- The inner link of a robot finger, between the knuckle and the tip joint.
- Its joints are two identical servos, one at each end, with parallel axes 86.5 apart.
- Each servo stops on a face 15.5 from its axis. Behind that face it has a tail 20 across and 17 long, then 12 across and 10 long. A 2 mm peg stands beside the tail, 8.5 toward the grip side and 10 sideways. The tail has an M2 thread in each flank, 3 behind the face.
- Servo drums are 26 wide.
- Grip side, 11.5 from the axes' plane: a bonded touch pad, 24 x 51, whose plugged lead must get inside.
- Back: a lid 2 thick, its outside 13 from that plane. The servos are plugged in under it.
- Torque held at a joint: up to 4 N m.
- 1200 a year.

The two stop faces leave 86.5 - 2 x 15.5 = 55.5 of length, and the two tails need 54 of it. One 20 bore from end to end therefore takes both and keeps them in line. I mill the link from a 6061-T6 block and anodise it.

The body is 26 wide, flush with the servo drums, and 22.5 deep. That leaves 3 beside the bore. The two side walls alone carry 4 N m at mid-length with 4000 / (2 x 3 x 22.5² / 6) = 8 MPa.

A peg hole at each end clocks the servo, and countersunk M2 screws through the flanks hold it without standing out.

In the back, a pocket 26 x 14 and 5 deep breaks into the bore, so tweezers reach the plugs. Two M2 threads for the lid lie diagonally near the edges, where the metal outside the bore is thickest. An 8 x 4 slot on the grip side passes the pad's lead.

CAD program (CadQuery, mm):

```python
"""Phalanx."""

import cadquery as cq

LEAD = 0.5  # lead-in chamfer

PITCH, CLEAR = 0.4, 2.4  # M2
PHALANX = 86.5
SUNK_HEAD = 3.8  # ISO 7046
SERVO_NECK = 15.5
SERVO_MOTOR = 20
SERVO_PEG = (2, 8.5, 10)
SERVO_SCREW_Z = 3
PHALANX_W = 26
PAD_X = 11.5
PHALANX_L = PHALANX - 2 * SERVO_NECK
LEAD_ROOM, LEAD_ROOM_DEEP, PAD_WAY, PAD_WAY_Y = (14, 26, 3.5), 5, (8, 4), 7.5
BACK_X, BACK_T = -13, 2  # the phalanx's cover
BACK_SCREW = 2
BACK_THREAD = 4.5
BACK_SCREWS = [(-19, -10.3), (19, 10.3)]

BACK_FACE = cq.Plane((BACK_X + BACK_T, 0, PHALANX / 2), (0, 0, 1), (-1, 0, 0))
PAD_FACE = cq.Plane((PAD_X, PAD_WAY_Y, PHALANX / 2), (0, 0, 1), (1, 0, 0))
SERVO_SIDES = [cq.Plane((0, side * PHALANX_W / 2, PHALANX / 2), (0, 0, 1), (0, side, 0)) for side in (-1, 1)]

(wide, long, corner), (peg, peg_x, peg_y) = LEAD_ROOM, SERVO_PEG

phalanx = (
    cq.Workplane(BACK_FACE)
    .rect(PHALANX_L, PHALANX_W)
    .extrude(BACK_X + BACK_T - PAD_X)
    .faces(">Z")
    .workplane(origin=(0, 0, 0))
    .hole(SERVO_MOTOR)
    .faces("<Z or >Z")
    .edges("%CIRCLE")
    .chamfer(LEAD)
)

# the servos' pegs
low_peg = cq.Workplane("XY", origin=(peg_x, peg_y, SERVO_NECK)).circle(peg / 2).extrude(2 * peg)
high_peg = cq.Workplane("XY", origin=(peg_x, -peg_y, PHALANX - SERVO_NECK)).circle(peg / 2).extrude(-2 * peg)
phalanx = phalanx.cut(low_peg).cut(high_peg)

# countersunk screws whose heads end level with the face
screw = PHALANX_L / 2 - SERVO_SCREW_Z
for side in SERVO_SIDES:
    phalanx = (
        phalanx.copyWorkplane(cq.Workplane(side))
        .pushPoints([(-screw, 0), (screw, 0)])
        .cskHole(CLEAR, SUNK_HEAD, 90, depth=PHALANX_W / 4)
    )

lead_room = cq.Workplane(BACK_FACE).rect(long, wide).extrude(-LEAD_ROOM_DEEP).edges("|X").fillet(corner)
phalanx = phalanx.cut(lead_room)

# passes the plugs on the pad's lead
phalanx = phalanx.copyWorkplane(cq.Workplane(PAD_FACE)).slot2D(*PAD_WAY).cutBlind(-PAD_X)

# blind threads, and the core hole under each
phalanx = (
    phalanx.copyWorkplane(cq.Workplane(BACK_FACE))
    .pushPoints(BACK_SCREWS)
    .cboreHole(BACK_SCREW - PITCH, BACK_SCREW, BACK_THREAD, depth=BACK_THREAD + 2 * PITCH)
)

result = phalanx
```
